Design the first segment of a robot's little finger, which turns 81° at the knuckle and carries the outer segment. Take the knuckle axis as datum, z along the finger and y toward its back. A fixed base 11.4 mm wide stands on the 3 mm knuckle axle; the outer segment's hub, 10.4 mm wide, turns on another 3 mm axle at z = 28 mm. Two drive links push a 2 mm cross pin at y 4.1, z −5.0 with up to 270 N together, and a held load adds 49 N across the segment. Two coupling links, 6.3 mm over their outsides, a sensor tail and a 3.9 mm spring run through it; the spring hooks on a 2 mm pin set in the back at z = 3 mm. At the knuckle the next finger's side is 11.6 mm from this one's middle, and the two close in by about 3 mm in a fist. Dry indoor use, 500 a year.

It is a fork at both ends with a tunnel between. I mill it from 7075-T6, because the walls have to be thin and the axle holes must stay parallel.

At the knuckle it is 14.8 mm wide over an 11.6 mm gap, which gives 0.1 mm of side play and 1.6 mm cheeks. At the outer joint it is 13.5 mm over 10.6 mm. The cross pin ends below the finger's sides and bears on about 0.9 mm of each cheek: 135 N / (2 × 0.9) = 75 MPa, which is low for this alloy.

The tunnel is 8.8 mm wide, so links, tail and spring pass inside. The front stays closed only over a short band in the middle, because both neighbours swing through the rest. The spring comes close to the back as the finger curls, so the last 15 mm has a round groove 0.6 mm deep, leaving about 0.9 mm of wall. Shallow seats at the axle ends sink the screw heads 0.4 mm.

CAD program (CadQuery, mm):

```python
"""Little finger segment."""

import math
import cadquery as cq

PLAY = 0.1                        # each side in a fork
PIN_D = 2
AXLE_D = 3
HEAD_D = 4.5
HEAD_SINK = 0.4
FINGERS = {"Index": (29, 1.5, 83.5, 8, -4, 31, "Short"), "Middle": (10, 3, 87, 3.5, 0, 36, "Long"),
           "Ring": (-10, 3, 84.5, 1, 0, 34, "Long"), "Little": (-29, 1.5, 77.5, -5, 7, 28, "Short")}
LEAN = 10
KNUCKLE_W, JOINT_W = 14.8, 13.5
BASE_W = 11.4
HUB_W = 10.4
CRANK_R, CRANK_DIP = 6.5, 40.5    # drive pin, behind the knuckle
SPRING_GROOVE_L, SPRING_GROOVE_DEEP, SPRING_GROOVE_R = 15, 0.6, 3.1   # its room inside the first segment's back, from the middle joint
SPRING_PIN = (3, -25)             # neck of its grooved pin in the first segment's back, from the middle joint


def polar(r, angle, about=(0, 0)):
    return about[0] + r * math.cos(math.radians(angle)), about[1] + r * math.sin(math.radians(angle))


def belt(*circles):
    """A profile in (y, z) inside a belt laid anticlockwise round circles (u, v, radius); a negative radius is a hollow, 0 a corner."""
    runs = []
    for (u, v, r), (u2, v2, r2) in zip(circles, circles[1:] + circles[:1]):
        way = math.degrees(math.atan2(v2 - v, u2 - u) - math.acos((r - r2) / math.hypot(u2 - u, v2 - v)))
        runs.append((way, polar(r, way, (u, v)), polar(r2, way, (u2, v2))))
    profile = cq.Workplane("YZ").moveTo(*runs[-1][2])
    for (u, v, r), (came, _, _), (goes, end, ahead) in zip(circles, runs[-1:] + runs[:-1], runs):
        sweep = (goes - came) % 360 if r > 0 else -((came - goes) % 360)
        if r:
            profile = profile.threePointArc(polar(r, came + sweep / 2, (u, v)), end)
        profile = profile.lineTo(*ahead)
    return profile.close()


def rounded_box(x0, x1, y0, y1, z0, z1, edges, r):
    return (
        cq.Workplane(origin=(x0, y0, z0))
        .box(x1 - x0, y1 - y0, z1 - z0, centered=False)
        .edges(edges)
        .fillet(r)
    )


def oval_point(full, angle):
    """A point of a superellipse: 2 is an ellipse, 5 nearly square."""
    c, s = polar(1, angle)
    return polar((abs(c) ** full + abs(s) ** full) ** (-1 / full), angle)


def limb(rows, full):
    """A smooth solid along z through rows (z, half width, front, back); full is (front, back)."""
    unit = [oval_point(full[angle % 360 < 180], angle) for angle in range(90, 450, 15)]
    sections = []
    for z, half, front, back in rows:
        points = [cq.Vector(u * half, (front + back) / 2 + v * (back - front) / 2, z) for u, v in unit]
        spline = cq.Edge.makeSpline(points, periodic=True, parameters=list(range(25)))
        sections.append(cq.Wire.assembleEdges([spline]))
    return cq.Workplane(obj=cq.Solid.makeLoft(sections))


def head_seat(at, width, side):
    """A seat for a screw's head at one end of a joint's axle."""
    return (
        cq.Workplane("YZ", origin=(side * (width / 2 - HEAD_SINK), 0, 0))
        .moveTo(*at)
        .circle((HEAD_D + 0.3) / 2)
        .extrude(side * (3 + HEAD_SINK))
    )


finger = "Little"

length, crank = FINGERS[finger][5], polar(CRANK_R, -CRANK_DIP - LEAN)
low, high, floor = BASE_W / 2 + PLAY, HUB_W / 2 + PLAY, 5.7

part = limb(
    [
        (-9, KNUCKLE_W / 2, -7.2, 8.2),
        (3, KNUCKLE_W / 2, -7.2, 8),
        (length / 2, 7, -6.9, 7.5),
        (length - 4, JOINT_W / 2, -6.5, 7.2),
        (length + 7, JOINT_W / 2, -6.3, 7),
    ],
    (3, 4.5),
)
side_view = belt(
    (0, 0, 3.8), (*crank, 2.2), (5, -3, 4), (9, length - 9, 0),
    (0, length, 4.9), (-8, length - 10, 0), (-8, 14, 0),
)
part = part.intersect(side_view.extrude(10, both=True))

part = (
    part
    .cut(rounded_box(-low, low, -10, floor, -15, 12, "|Y", 4.5))
    .cut(rounded_box(-low, low, 0, floor + 0.6, -15, -2, "|Y", 2))
    .cut(rounded_box(-low, low, 0, 12, -15, -5, "|Y", 2))
    .cut(rounded_box(-high, high, -10, floor, length - 8.7, length + 15, "|Y", 3.1))
    .cut(rounded_box(-high, high, 0, 12, length - 5.4, length + 15, "|Y", 1.6))   # clears the swing of the outer segment's tail
    .cut(rounded_box(-4.4, 4.4, -5.3, floor, 9, length, "|Z", 3.1))
)

# clears the return spring
spring_groove = (
    cq.Workplane("XY", origin=(0, 0, length - SPRING_GROOVE_L))
    .moveTo(0, floor + SPRING_GROOVE_DEEP - SPRING_GROOVE_R)
    .circle(SPRING_GROOVE_R)
    .extrude(SPRING_GROOVE_L)
)
spring_pin = (
    cq.Workplane("XZ", origin=(0, floor, 0))
    .moveTo(0, length + SPRING_PIN[1])
    .circle(PIN_D / 2)
    .extrude(-(12 - floor))
)
part = part.cut(spring_groove).cut(spring_pin)

axles = cq.Workplane("YZ").pushPoints([(0, 0), (0, length)]).circle(AXLE_D / 2).extrude(30, both=True)
crank_pin = cq.Workplane("YZ").moveTo(*crank).circle(PIN_D / 2).extrude(30, both=True)
part = part.cut(axles).cut(crank_pin)
for side in (1, -1):
    part = part.cut(head_seat((0, 0), KNUCKLE_W, side)).cut(head_seat((0, length), JOINT_W, side))

result = part
```
